On the left end of a small linear slide, this piece backs a soft wiper 1.5 mm thick and takes the blow when the slide meets its stop. From the middle of the rail and the drive's axis, the rail is 14 mm wide with its top at 17 mm, two M2 threads in the slide lie 6.5 mm to either side at a height of 21 mm, and a rubber buffer 6.4 mm in diameter strikes 15 mm in front at a height of 15 mm with about 360 N. The slide's end is 30 mm wide, from 10.5 mm behind the rail's middle to 19.5 mm in front, and 11.5 to 24 mm high; nothing may stand out where the buffer lands, and 5,000 are needed a year.

The wiper is too soft to take a blow or hold its own shape, so it needs a hard cover. This is a flat piece of one thickness with an odd outline, which suits pressing and sintering. Stainless steel needs no coating that the buffer could wear off.

The outline follows the slide's end. An arch 15 mm wide, its top 17.5 mm above the axis, leaves 0.5 mm round the rail, so the plate never touches it and the wiper's lip does the sealing.

The leg in front of the arch is 12 mm wide. The whole buffer lands on it, at 360 / 32 = 11 MPa, and the plate's 2.5 mm spread the blow over the wiper and the slide behind. The two screws are countersunk, 4.5 mm across, so the outer face stays flat. They sit above the rail, clear of the buffer.

The model, in CadQuery:

```python
"""Left plate. Y runs to the rear from the drive's axis, so the rail's middle is at y = 4.5; heights are from the same axis."""

import cadquery as cq

ENDS = (-1, 1)
CLEAR_M2 = 2.2
SINK_M2 = 4.5
SHOULDER = 9
RAIL_Y = 4.5
RAIL_W = 14
RAIL_TOP = 17
SLIDE_W = 30
SLIDE_BOTTOM = 11.5
SLIDE_TOP = 24
SLIDE_CHAMFER = 0.7
PLATE_T = 2.5
RAIL_GAP = 0.5
END_HOLES = [(RAIL_Y + side * 6.5, 21) for side in ENDS]


def slide_outline():
    """The outside that slide, wipers and end plates share, as thick as the plate."""
    return (
        cq.Workplane("XY", origin=(-PLATE_T, 0, SLIDE_BOTTOM))
        .box(PLATE_T, SLIDE_W, SLIDE_TOP - SLIDE_BOTTOM, centered=(False, True, False))
        .edges("|X and >Z")
        .chamfer(SLIDE_CHAMFER)
    )


def make_left_plate():
    """The face toward the slide is x = 0."""
    opening = cq.Workplane("XY", origin=(-PLATE_T, RAIL_Y, SHOULDER)).box(
        PLATE_T,
        RAIL_W + 2 * RAIL_GAP,
        RAIL_TOP + RAIL_GAP - SHOULDER,
        centered=(False, True, False),
    )
    return (
        slide_outline()
        .cut(opening)
        .copyWorkplane(cq.Workplane("ZY", origin=(-PLATE_T, 0, 0)))
        .pushPoints([(z, y) for y, z in END_HOLES])
        .cskHole(CLEAR_M2, SINK_M2, 90)
    )


result = make_left_plate()
```
